A delivery robot's wheel carrier slides up a fixed rod against a coil spring, and something has to end that travel before the spring is crushed.

Measured down from the fixed block at the rod's top:
- the 12 mm rod runs through on the same axis;
- the carrier's bush flange, 20 mm across, rests 55 mm below the block and may rise 12 mm;
- a rubber ring, 3 mm thick and 19 mm across, takes the blow and needs a firm backing above it.

The spring surrounds all this with a 21 mm inside diameter, and should not buckle or rub on the rod. At worst the whole laden robot lands on one wheel, with shock: 640 N on this part. Yearly need: 6,000.

A plain tube over the rod does both jobs: it backs the rubber ring and keeps the spring upright. Its length follows from the travel: 55 - 12 - 3 = 40 mm.

The bore is 12.2 mm, so it slips over the rod without a fit to hold. Outside it is 18 mm, which leaves 1.5 mm all round to the spring. Within the chamfers its flat end is 17 mm across, so it backs about two thirds of the 19 mm ring's face, and the ring's outer 1 mm overhangs. The section is 138 mm2, and 110 mm2 at the flat ends, so 640 N gives under 6 MPa, and aluminium is plenty.

It is drilled and parted off bar, then faced to length. Chamfers of 0.5 mm on the outer edges keep the coils from catching.

The model, in CadQuery:

```python
"""Stop sleeve."""

import cadquery as cq

RING_Z = 198
DECK_T = 6
DECK_Z = RING_Z - DECK_T
GUIDE_D = 12
BLOCK = (30, 108, 12)
SLIDER_Z = (62, 124)
BUSH_T = 1
BUMP, BUMP_RING_T = 12, 3  # travel each way
STOP_SLEEVE_Z = SLIDER_Z[1] + BUSH_T + BUMP + BUMP_RING_T
STOP_SLEEVE = (18, GUIDE_D + 0.2, DECK_Z - BLOCK[2] - STOP_SLEEVE_Z)  # it guides the spring, and backs the upper bump ring
EDGE_BREAK = 0.5


def sleeve(outside, inside, length):
    return (
        cq.Workplane("XY")
        .circle(outside / 2)
        .extrude(length)
        .edges("%CIRCLE")
        .chamfer(EDGE_BREAK)
        .faces(">Z")
        .workplane()
        .hole(inside)
    )


result = sleeve(*STOP_SLEEVE)
```
